When our pool cleaner is lifted out, its hull must empty through slots in the floor; while it works, the same slots must stay shut. Design the valve for one group of slots. Two groups per machine make 60,000 a year.

Datum: the middle of the group, on the underside of the floor. There are eight slots, each 9 mm wide and 26 mm long from front to rear, spaced 13 mm sideways. Three pilot holes for 2.9 mm screws lie 19 mm ahead of the middle, at 0 and 42 mm to each side. The pool's floor is 24 mm below.

At work the pump holds the hull 2 to 6 kPa below the water outside. Lifted by its nose, the machine hangs with this end low and full of water. Chlorinated water, 6 to 35 C; no power or control is available.

The pressure already has the right sign in both states, so a plain flap under the slots is enough: suction pulls it up against the floor, and the weight of water pushes it open.

It is cut from 2 mm EPDM sheet on a steel-rule die. The shape is flat, so a mould would add nothing. At 6 kPa a 2 mm sheet of about 5 MPa stiffness sags only some 0.15 mm into a 9 mm slot.

The slots cover 100 x 26 mm. The flap is 110 x 42 mm, so it overlaps them by 5 mm at the sides and 4 mm at the rear. Three 3.3 mm holes lie 6 mm ahead of the slots, and the strip between is the hinge. It is fixed in front because that end is higher when the machine hangs; the free edge then opens at the low end. The corners are rounded with 4 mm.

CAD program (FreeCAD, mm):

```python
"""Drain flap. Sucked shut under water, it falls open when the cleaner is lifted out.

The front is -y. z = 0 is the flap's underside; the underside of the floor, the brief's datum, is at z = 2.
"""

import FreeCAD as App
import Part
from FreeCAD import Vector

SMALL_CLEAR = 3.3
DRAIN_SLOTS = 8
DRAIN_PITCH = 13
DRAIN_HINGE = -19
DRAIN_SCREWS = (-42, 0, 42)
FLAP_T = 2

half = DRAIN_SLOTS * DRAIN_PITCH / 2 + 3
y0, y1 = DRAIN_HINGE - 6, 17

flap = Part.makeBox(2 * half, y1 - y0, FLAP_T, Vector(-half, y0, 0))
corners = [e for e in flap.Edges if abs(e.CenterOfMass.z - FLAP_T / 2) < 1e-6]
flap = flap.makeFillet(4, corners)
flap = flap.cut([Part.makeCylinder(SMALL_CLEAR / 2, FLAP_T, Vector(x, DRAIN_HINGE, 0)) for x in DRAIN_SCREWS])

result = flap
Part.show(result)
```
